A robot's cast base has an opening in its side for the encoders' backup battery. This part seals the cover over it, and must survive the cover coming off whenever the battery is changed.

- Opening: 80 x 54 mm with 6 mm corners, in a flat machined face. Its centre is the datum.
- Cover: flat aluminium sheet, 2 mm thick, 106 x 78 mm with 4 mm corners, on the same centre.
- Four M4 screws, 46 mm to either side and 32 mm above and below the datum. Their threads run right through the base's 6 mm wall into its hollow, and are sealed with thread locker.
- The cover's inside must end up 0.8 mm from the machined face.
- Target: IP67, against mineral oil mist, graphite and hosing, at 50 °C.
- Quantity: 40 a year.

Mineral oil rules out natural rubber. Nitrile rubber, NBR, resists it and is at ease at 50 °C. For 40 a year a moulded seal would need a tool, so I cut a flat gasket from sheet.

Solid sheet, 1 mm thick and drawn down to 0.8 mm, would be squeezed by a fifth, and the cover is too thin for that. Solid NBR, with a modulus of about 4 N/mm², pushes back with at least 0.8 N/mm², or 9.6 N on each millimetre of a 12 mm side. Half the cover (39 x 2 mm, I = 26 mm⁴), even if held rigidly at the screws 92 mm apart, would bow by 9.6 x 92⁴ / (384 x 70,000 x 26) = 1 mm, five times the whole squeeze of 0.2 mm. So the long sides would stay loose in the middle, and miss IP67. Nor would anything firm stop the cover at 0.8 mm.

I therefore use soft closed-cell NBR sponge, 1.5 mm thick, with screw holes of 9.5 mm. Each hole takes a plain M4 washer, 9 mm across and 0.8 mm thick, which stops the cover at its gap. The sponge pushes back with only about 0.1 N/mm², or 1.2 N on each millimetre. By the same sum the cover bows by 0.12 mm if held rigidly at the screws, and by about 0.3 mm if free to turn there, as the sponge eases where the cover lifts. The gap in the middle is then at most 1.1 mm, and the sponge is still squeezed by about a quarter. There it presses with some 0.03 N/mm², three times the 0.01 N/mm² of IP67's metre of water. By this sum it meets IP67; how it takes hosing must still be tested on the first base. Sponge takes a set in time, so a gasket that no longer springs back to 1.3 mm is replaced when the battery is changed. It must be cut with a knife: such sponge often holds PVC, which gives off hydrogen chloride under a laser.

The outline follows the cover, and the window follows the opening. That leaves a band 13 mm wide at the ends and 12 mm along the sides. The screw holes leave 5.5 mm of sponge between each and the window's rounded corner, and 2.25 mm to the outer edges. The gasket can't stop a leak along a screw, because the threads open into the base behind it. Thread locker seals them, and must be put on afresh each time the cover goes back. A one-piece frame also stays in place on the screws and their washers while the cover is put back. The washers come loose with the screws, and must go back with them.

The part in build123d (millimetres):

```python
"""Battery gasket."""

import math
from typing import NamedTuple
from build123d import *

PITCH = {3: 0.5, 4: 0.7, 5: 0.8, 6: 1, 8: 1.25, 10: 1.5}
CLEAR = {3: 3.4, 4: 4.5, 5: 5.5, 6: 6.6, 8: 9, 10: 11}
LEAD_IN = 0.5
GASKET_T = 1.5  # free; soft closed-cell NBR sponge, cut with a knife, never a laser
WASHER_HOLE = 9.5  # round a plain M4 washer, 9 x 0.8, that stops the cover at its gap


def both(size):
    return (-size, size)


def revolved(points):
    """The solid that the half section (radius, z) makes about z."""
    return Solid.revolve(Face(Wire.make_polygon([(r, 0, z) for r, z in points])), 360, Axis.Z)


def hole_tool(h):
    r, floor = h.d / 2, -h.depth - 0.5 * h.through
    top = [(0, 0.5), (r, 0.5)]
    if h.head:
        top = [(0, 0.5), (h.head[0] / 2, 0.5), (h.head[0] / 2, -h.head[1]), (r, -h.head[1])]
    if h.kind == "seat":
        top = [(0, 0.5), (r + LEAD_IN, 0.5), (r + LEAD_IN, 0), (r, -LEAD_IN)]
    if h.kind == "tap" and not h.through:  # the tap drill goes three pitches deeper
        p = h.pitch or PITCH[h.d]
        return revolved([*top, (r, floor), (r - p / 2, floor), (r - p / 2, floor - 3 * p), (0, floor - 3 * p)])
    return revolved([*top, (r, floor), (0, floor)])


def cut(table):
    for h in table.values():
        tool = hole_tool(h)
        add([at * tool for at in h.spots], mode=Mode.SUBTRACT)


def normal_between(a, b):
    """Which way the side of a hull looks that runs from disc a to disc b."""
    return math.atan2(b[1] - a[1], b[0] - a[0]) - math.acos((a[2] - b[2]) / math.dist(a[:2], b[:2]))


def hull(discs, grow=0):
    """The outline stretched round discs (x, y, radius), listed anticlockwise."""
    discs = [(x, y, r + grow) for x, y, r in discs]
    after = discs[1:] + discs[:1]
    turns = list(map(normal_between, discs, after))

    def on(disc, turn):
        return disc[0] + disc[2] * math.cos(turn), disc[1] + disc[2] * math.sin(turn), 0

    edges = []
    for disc, then, a, b in zip(discs, after, turns[-1:] + turns, turns):
        edges += [Edge.make_three_point_arc(on(disc, a), on(disc, a + (b - a) % math.tau / 2), on(disc, b)), Edge.make_line(on(disc, b), on(then, b))]
    return Face(Wire(edges))


def oblong(xs, ys, r):
    """The discs of a rectangle with round corners."""
    return [(xs[1] - r, ys[0] + r, r), (xs[1] - r, ys[1] - r, r), (xs[0] + r, ys[1] - r, r), (xs[0] + r, ys[0] + r, r)]


class Sheet(NamedTuple):
    """A piece cut from sheet: its flat face on z = 0, the flanges that fold up from it, and the holes that are drilled afterwards."""
    t: float
    face: Face
    flanges: tuple = ()
    r: float = 0
    holes: dict = {}


def flat(outline, *openings):
    """A face less its openings: faces, or round holes (x, y, d)."""
    with BuildSketch() as sketch:
        add(outline)
        for o in openings:
            if isinstance(o, tuple):
                with Locations(o[:2]):
                    Circle(o[2] / 2, mode=Mode.SUBTRACT)
            else:
                add(o, mode=Mode.SUBTRACT)
    return sketch.sketch.face()


def outline(*points, r=0):
    with BuildSketch() as sketch:
        Polygon(*points, align=None)
        if r:
            fillet(sketch.vertices(), r)
    face = sketch.sketch.face()
    return face if face.normal_at().Z > 0 else -face


def panel(xs, ys):
    return outline((xs[0], ys[0]), (xs[1], ys[0]), (xs[1], ys[1]), (xs[0], ys[1]))


def edge_frame(f):
    return Plane((*f.start, 0), x_dir=(f.end[0] - f.start[0], f.end[1] - f.start[1], 0), z_dir=(0, 0, 1)).location


def flange_frame(sheet, f):
    centre = sheet.t + sheet.r
    return edge_frame(f) * Pos(0, 0, centre) * Rot(f.angle, 0, 0) * Pos(0, 0, -centre)


BATTERY_COVER, BATTERY_WINDOW, BATTERY_SCREWS = oblong(both(53), both(39), 4), oblong(both(40), both(27), 6), (both(46), both(32))


def battery_face():
    return hull(BATTERY_COVER), [(x, y, CLEAR[4]) for x in BATTERY_SCREWS[0] for y in BATTERY_SCREWS[1]]


def battery_gasket():
    shape, screws = battery_face()
    return Sheet(GASKET_T, flat(shape, hull(BATTERY_WINDOW), *[(x, y, WASHER_HOLE) for x, y, _ in screws]))


sheet = battery_gasket()

with BuildPart() as part:
    extrude(sheet.face, sheet.t, dir=(0, 0, 1))
    for f in sheet.flanges:
        cross_section = Plane.XZ * panel((0, math.dist(f.start, f.end)), (0, sheet.t))
        add(edge_frame(f) * Solid.revolve(cross_section, f.angle, Axis((0, 0, sheet.t + sheet.r), (1, 0, 0))))
        add(flange_frame(sheet, f) * Solid.extrude(f.face, (0, 0, sheet.t)))
    cut(sheet.holes)

result = part.part
```
